In a time-of-flight analyser, a flat electrode pulsed to 3 kV pushes ions out of a beam. The datum is its centre.

- It is stacked on three rods at radius 38 mm, at 0°, 135° and 225°. Each has an insulating sleeve 6.8 mm across, with spacer rings of 10 mm outside diameter on both faces.
- Ions are pushed from a field 32 mm wide (x) and 60 mm long (y). The plate must be flat and unbroken behind it.
- A contact pin presses on the centre from behind.
- A second contact, in a 6 mm insulating sleeve, must pass through at x = -30, y = 0 to the next electrode, at 2 kV. Keep 1.5 mm clear of it.
- The earthed walls are 50.8 mm away at the sides and 49.6 mm in front. Keep 3 mm clear.
- High vacuum.
- 30 a year.

A flat plate with four holes needs no more than laser cutting. It is 1.52 mm stainless 304, deburred so that no sharp edge stands at 3 kV, and passivated. Aluminium would grow an oxide skin that charges up and bends the field.

The disc is 92 mm across. That leaves 3.6 mm to the front wall and 4.8 mm at the sides, and a broad rim outside the ion field screens it from those walls.

The three rod holes are 7 mm, which fits the sleeves with 0.2 mm of play and still gives the 10 mm spacers a ring to stand on. Outside each hole, 4.5 mm of metal remains.

The passage for the second contact is 10 mm, so 2 mm stays free round its sleeve. Its edge lies 9 mm outside the ion field. The centre stays solid for the contact pin.

CAD program (build123d, mm):

```python
"""Back electrode. The contact pin of the grid in front of it comes from behind, through the 10 mm hole."""

import math
from build123d import *

Z = Vector(0, 0, 1)


def polar(radius, degrees):
    return radius * math.cos(math.radians(degrees)), radius * math.sin(math.radians(degrees))


SHEET_T = 1.52
ELECTRODE_D = 92
ELECTRODE_HOLE = 7
EXTRACTOR_RODS = [polar(38, angle) for angle in (0, 135, 225)]
GRID_PIN_AT = (30, 0)
GRID_PIN_HOLE = 10


def rounded(width, length, radius, z=0):
    with BuildSketch(Plane.XY.offset(z)) as sketch:
        RectangleRounded(width, length, radius)
    return sketch.sketch


def plate(shape, thickness, holes=(), windows=()):
    """A flat sheet on z = 0: holes (x, y, d), and windows (x, y, width, height, corner radius)."""
    rims = [Wire.make_circle(d / 2, Plane((x, y, 0))) for x, y, d in holes]
    rims += [Pos(x, y) * (rounded(w, h, r).wire() if r else Wire.make_rect(w, h)) for x, y, w, h, r in windows]
    with BuildPart() as part:
        extrude(Face(shape.face().outer_wire(), rims), thickness, dir=Z, clean=False)
    return part.part


holes = [(-GRID_PIN_AT[0], GRID_PIN_AT[1], GRID_PIN_HOLE)]
windows = ()

with BuildSketch() as disc:
    Circle(ELECTRODE_D / 2)

result = plate(disc.sketch, SHEET_T, [(x, y, ELECTRODE_HOLE) for x, y in EXTRACTOR_RODS] + list(holes), windows)
```
